Each heel of our toy robot has a round cap on both sides that suggests an ankle joint. It is decoration only: nothing turns on it.

Datum: the axis of a 5.1 mm hole through the heel's 1.8 mm wall. The wall is nearly flat round the hole and rounds away toward the rear and top. Lower down the foot bulges, and there the cap lies in a pocket 23.2 mm in diameter about the same axis, whose floor is 0.3 mm outside the wall's face at the hole.

The feet hit furniture and get dropped from 0.9 m. A child who gets a nail under the edge may pull with 70 N, and the cap must not come off. With four to a robot, we need 400,000 a year.

Because the heel curves away, most of the rim has nothing to bond to. The peg must hold the cap. It is 12 mm thick and passes right through the wall, so the bond is π × 12 × 1.8 = 68 mm². A straight pull of 70 N gives 1.0 MPa in shear, which a solvent joint between two ABS parts should carry.

But a nail pulls at the edge, 11.3 mm off the axis. At the rear, where a nail gets in, the edge opposite stands 0.3 mm clear of the wall and helps little, so the peg takes up to 70 × 11.3 = 790 N·mm. A peg to suit the 5.1 mm hole, 5 mm outside and 2.8 mm inside, has a modulus of 11 mm³. That makes 71 MPa in bending, and ABS yields at about 45 MPa: such a cap can be levered off. So the peg is 12 mm outside and 9 mm inside, with a modulus of 116 mm³. Bending falls to 7 MPa, and the bond carries at most 790 / (π × 6² × 1.8) + 70 / (π × 12 × 1.8) = 4.9 MPa. I would still pull-test it, at the edge, which also bends the 1.2 mm under the ring groove.

I ask the foot body's designer to open the heel's hole from 5.1 to 12.1 mm, and to end its cut 0.7 mm behind the wall. On one side of each foot, the rib that bears on the wheels' axle stands 0.9 mm behind the wall, and a deeper cut of that size would nick it. The peg ends 0.3 mm short of that rib.

The cap is 22.6 mm across, 0.3 mm clear of the pocket all round. Its edge slopes inward, which gives a nail less to grip.

It is moulded in ABS and sprayed red. A solid disc would sink, so I hollow the back 1.8 mm deep and core the peg. That leaves 1.2 mm under the ring groove, 1.5 mm in the peg's wall and 1.8 to 2.4 mm over most of the disc. The shape is fully round, so one tool serves all four places and the cap can go in at any angle.

CAD program (build123d, mm):

```python
"""Ankle cap."""

import math
from build123d import *

X, Y, Z = Vector(1, 0, 0), Vector(0, 1, 0), Vector(0, 0, 1)


def outline(points, place, arcs=True):
    """A closed wire through (u, v, corner). The corner is an arc of that radius, or a blend that reaches so far along each side."""
    spots, size = [place(*p[:2]) for p in points], [p[2] if len(p) > 2 else 0 for p in points]
    bends, edges = [], []
    for k, c in enumerate(spots):
        near = [(spots[j] - c, 0.47 if size[j] else 0.9) for j in (k - 1, (k + 1) % len(spots))]
        angle = math.radians(near[0][0].get_angle(near[1][0]))
        if arcs:
            reach = min(size[k] / math.tan(angle / 2), *(d.length * share for d, share in near))
            a, b = (c + d.normalized() * reach for d, _ in near)
            crown = c + ((a + b) / 2 - c) / (1 + math.sin(angle / 2))
            bends.append((a, b, size[k] and Edge.make_three_point_arc(a, crown, b)))
        else:
            a, b = (c + d.normalized() * min(size[k], d.length * share) for d, share in near)
            bends.append((a, b, size[k] and Edge.make_bezier(a, a + (c - a) * 0.57, b + (c - b) * 0.57, b)))
    for (_, b, bend), (a, _, _) in zip(bends, [*bends[1:], bends[0]]):
        edges += [bend, Edge.make_line(b, a)] if bend else [Edge.make_line(b, a)]
    return Wire(edges)


def frame(axis):
    """Directions of u and v in the plane across an axis: (y, z), (x, z) or (x, y)."""
    return (Y, Z) if axis.X else (X, Z) if axis.Y else (X, Y)


def turned(axis, at, profile):
    """A body of revolution about the line along X, Y or Z through at; the profile is (radius, place along the axis, corner)."""
    u, v = frame(axis)
    centre, side = u * at[0] + v * at[1], (u * 0.6 + v * 0.8)
    face = Face(outline(profile, lambda r, h: centre + side * r + axis * h))
    return Solid.revolve(face, 360, Axis(centre, axis))


ANKLE_CAP_PEG = 12  # so thick that a nail under the rim can't lever the cap off

with BuildPart() as cap:
    add(turned(Z, (0, 0), [(4.5, -2.8), (ANKLE_CAP_PEG / 2, -2.8, 0.3), (ANKLE_CAP_PEG / 2, 1.8), (9.6, 1.8), (9.7, 0), (11.3, 0), (11.1, 2.2), (9.4, 3.6), (8, 3.6), (7.9, 3), (7, 3), (6.9, 4.2, 0.6), (0, 4.2), (0, 2.2), (4.4, 2.2)]))

result = cap.part
```
